Two screw heads on top of a laboratory pump sit in round pockets that would collect reagent and dirt. Each pocket is 9.0 mm in diameter and 4.5 mm deep in black anodised aluminium. The M3 cap screw in it has a head 5.5 mm across and 3 mm high.

Close the pockets flush with the top. The closure must stay in by itself when the surface is wiped with 70% ethanol, yet a service engineer has to get it out again without marking the aluminium. It carries no load. There are two to an instrument, so 600 a year.

The screw head leaves 1.5 mm of the pocket free, so the plug is a disc 1.5 mm thick. It lands on the head and ends flush.

At 9.08 mm it is 0.08 mm larger than the pocket and holds by its own spring. Acetal suits that: it gives a little, keeps its grip, stands ethanol and is softer than the anodised edge. Black matches the pump. A 0.3 mm chamfer underneath starts it squarely.

To get it out there is a 1.2 mm hole, 3 mm from the middle. There it lies mostly beside the 5.5 mm screw head, so a bent wire can reach under the disc. As drawn, though, it can't pull the disc out. Acetal of 2800 MPa and Poisson's ratio 0.35, squeezed by 0.08 mm in 9 mm, presses on the wall with 2800 × 0.0089 / 0.65 = 38 MPa. Over the 1.2 mm of rim above the chamfer, at a friction of 0.2, that holds with about 260 N. Creep may halve this, but a hook thin enough for the hole straightens at a few tens of newtons.

Before the plug is made, the hole must become an M2 thread through the middle. An M2 screw at least 8 mm long, turned into it, passes into the 2.5 mm hex socket of the screw below, bears on the socket's floor and jacks the disc out without touching the aluminium. The thread has about 7 mm² of acetal in shear, which at 50 MPa carries 350 N. The larger hole can let more liquid in, which I accept for a plug that comes out undamaged. The model below still has the plain 1.2 mm hole, 3 mm from the middle, and not the M2 thread.

The discs are turned and parted from bar, and the hole is drilled and tapped.

CAD program (FreeCAD, mm):

```python
"""Screw plug."""

import FreeCAD as App
import Part
from FreeCAD import Vector

plug_d = 9
plug_t = 1.5

plug = Part.makeCylinder((plug_d + 0.08) / 2, plug_t, Vector(0, 0, -plug_t))
bottom = [e for e in plug.Edges if abs(e.CenterOfMass.z + plug_t) < 0.01]
plug = plug.makeChamfer(0.3, bottom)
plug = plug.cut(Part.makeCylinder(1.2 / 2, plug_t, Vector(3, 0, -plug_t)))

result = plug
Part.show(result)
```
